A film cradle hangs outside the end wall of a machine and slides on ball bush blocks screwed to that wall. The wall is only 1.5 mm sheet. This part backs it up from inside, behind one upper and one lower block.

Datum: the body's floor, on the blocks' vertical centreline.
- Block centres 106.5 and 241.5 mm up; the deck's underside is at 300 mm
- Each block has four M5 threads, 34 mm apart across and 36 mm up; the screws come from inside the machine
- The blocks must be shifted slightly and set in line before the screws are tightened
- With a 20 kg film roll, the upper block pulls outward with 300 N and the lower one pushes inward with 300 N
- Inside, a switchgear plate begins 38 mm from the wall
- Dry indoor air
- 600 a year

The blocks try to bend the wall, so the part has to be a beam from floor to deck. I fold 2 mm DC01 into a channel 56 mm wide and 20 mm deep and spot weld its web to the wall. It is 295 mm long and stops 2.5 mm short of floor and deck.

The two forces make a couple of 300 x 135 mm, which floor and deck hold with 135 N each. At the lower block the moment is 135 x 106.5 = 14,400 N mm. The channel has about 408 mm³ there, less its holes, so it sees 35 MPa. A 56 mm strip of the bare wall has 21 mm³ and would see 690 MPa.

Between the bends 48 mm of the web is flat, which leaves room for the screw heads 34 mm apart. The eight holes are 6.6 mm for M5 screws, so each block can move 0.8 mm any way while it is lined up.

CAD program (FreeCAD, mm):

```python
"""End stiffener. It leads the overhung weight of cradle and film roll from the slide blocks to the floor and the deck.

The origin is at the channel's lower end, 2.5 above the body's floor, on the blocks' centreline and on the web's face against the wall.
STIFFENER_Z and RAIL_Z are heights above the ground under the machine; the body's floor is at 548.5 there.
"""

import FreeCAD as App
import Part
from FreeCAD import Vector

X = Vector(1, 0, 0)
SIDES = (-1, 1)
CLEAR = {3: 3.4, 4: 4.5, 5: 5.5, 6: 6.6, 8: 9, 10: 11}
STIFFENER, STIFFENER_T, STIFFENER_Z = (56, 20), 2, (551, 846)  # behind the film cradle's slide blocks
RAIL_Z = (655, 790)
SLIDE_SCREW_SPANS = (34, 36)
SLIDE_HOLES = [(i * SLIDE_SCREW_SPANS[0] / 2, k * SLIDE_SCREW_SPANS[1] / 2) for i in SIDES for k in SIDES]

(wide, deep), t = STIFFENER, STIFFENER_T
bottom, top = STIFFENER_Z
height = top - bottom


def rounded_block(inset, radius):
    """A block from the open side of the channel to its web, with the two upright edges at the web rounded."""
    block = Part.makeBox(deep - inset, wide - 2 * inset, height, Vector(-deep, -wide / 2 + inset, 0))
    edges = [e for e in block.Edges if e.BoundBox.ZLength > height / 2 and e.CenterOfMass.x > -deep / 2]
    return block.makeFillet(radius, edges)


# Bends have an inner radius of t
channel = rounded_block(0, 2 * t).cut(rounded_block(t, t))

holes = [
    Part.makeCylinder(CLEAR[6] / 2, t + 2, Vector(-t - 1, u, z + v - bottom), X)
    for z in RAIL_Z
    for u, v in SLIDE_HOLES
]

result = channel.cut(holes).removeSplitter()
Part.show(result)
```
